On a field robot's axle, a servo lever swings above the axle, and a rod with ball joints carries its motion to the steering arm. This part hangs from the lever's tip and holds the rod's first ball. Heights are above the axle's centre.

- Lever: 6 mm thick, underside at 96 mm, with a 5.5 mm hole at its tip.
- Ball: 8 mm, on an M5 stud with 10.2 mm of thread. Its centre is 9 mm from the stud's shoulder.
- The rod's other ball is at 37.5 mm height, 93 mm away in plan. The joints tilt by 15 degrees at most; keep to 10.
- A drive joint beneath reaches up to 36 mm. At one full lock the ball joint swings over a screw head that reaches up to 43.8 mm; the joint's socket reaches 6.4 mm below the ball's centre.
- The servo yields at 4.5 N m, and the lever is 58 mm long. At full lock the rod stands at only about 40 degrees to the lever.
- Mud and damp. Two a year.

The length settles the rod's slope. At 36 mm the ball's centre stands at 96 − 36 − 9 = 51 mm. The rod then falls by 13.5 mm over 93 mm, which is 8 degrees, inside the 10 allowed, and the ball joint still passes above the drive joint. Its underside is at 51 − 6.4 = 44.6 mm, so it clears the screw head at full lock by only 0.8 mm: the post must not be made longer.

The pull on the ball is greatest at full lock: 4.5 N m / (0.058 m × sin 40°) = 121 N, 45 mm below the lever. That is 5.4 N m at the post's top. A hexagon 8 mm across flats with an M5 hole has a section modulus of about 47 mm³, so it sees 115 MPa, about half the yield strength of stainless 303, which also needs no coating.

Hexagon bar needs only sawing and tapping, and a spanner can hold it anywhere. Both ends have M5 threads 12.5 mm deep: the stud fills 10.2 mm of one, and an M5 x 16 screw through the lever 10 mm of the other. The drilled holes are 15 mm deep and leave 6 mm solid between them.

CAD program (build123d, mm):

```python
"""Drop post. Its lower end lies on z = 0, which is 60 mm above the axle's centre."""

from build123d import *

PITCH = {2.5: 0.45, 3: 0.5, 4: 0.7, 5: 0.8, 6: 1, 8: 1.25, 10: 1.5}
DROP_L = 36
SLEEVE_AF = 8


def frame(origin, z, x=None):
    """A place at origin with its z and x along the given directions."""
    z = Vector(z).normalized()
    x = Vector(x) if x is not None else Vector(1, 0, 0) if abs(z.X) < 0.9 else Vector(0, 1, 0)
    return Location(Plane(origin, (x - z * x.dot(z)).normalized(), z))


def rod(d, z0, z1, mode=Mode.ADD):
    with Locations((0, 0, (z0 + z1) / 2)):
        Cylinder(d / 2, abs(z1 - z0), mode=mode)


def hexagon(across, z0, z1, mode=Mode.ADD):
    with BuildSketch(Plane.XY.offset(min(z0, z1))) as section:
        RegularPolygon(across / 2, 6, major_radius=False)
    extrude(section.sketch, abs(z1 - z0), mode=mode)


def holes(d, depth, *places, lead=0.0):
    """Holes that enter at each place and run along its -z, with a 90 degree lead-in or countersink."""
    with Locations(*places):
        rod(d, -depth, 0, Mode.SUBTRACT)
        if lead:
            Cone(d / 2, d / 2 + lead, lead, align=(Align.CENTER, Align.CENTER, Align.MAX), mode=Mode.SUBTRACT)


def tapped(size, depths, *places):
    """Blind threads: (thread, drilled) deep."""
    holes(size, depths[0], *places)
    holes(tap_drill(size), depths[1], *places)


def tap_drill(size):
    return round(size - PITCH[size] + 0.001, 2 if size < 3 else 1)


DROP_TAP = (12.5, 15)

with BuildPart() as post:
    hexagon(SLEEVE_AF, 0, DROP_L)
    tapped(5, DROP_TAP, Pos(0, 0, DROP_L), frame((0, 0, 0), (0, 0, -1)))

result = post.part
```
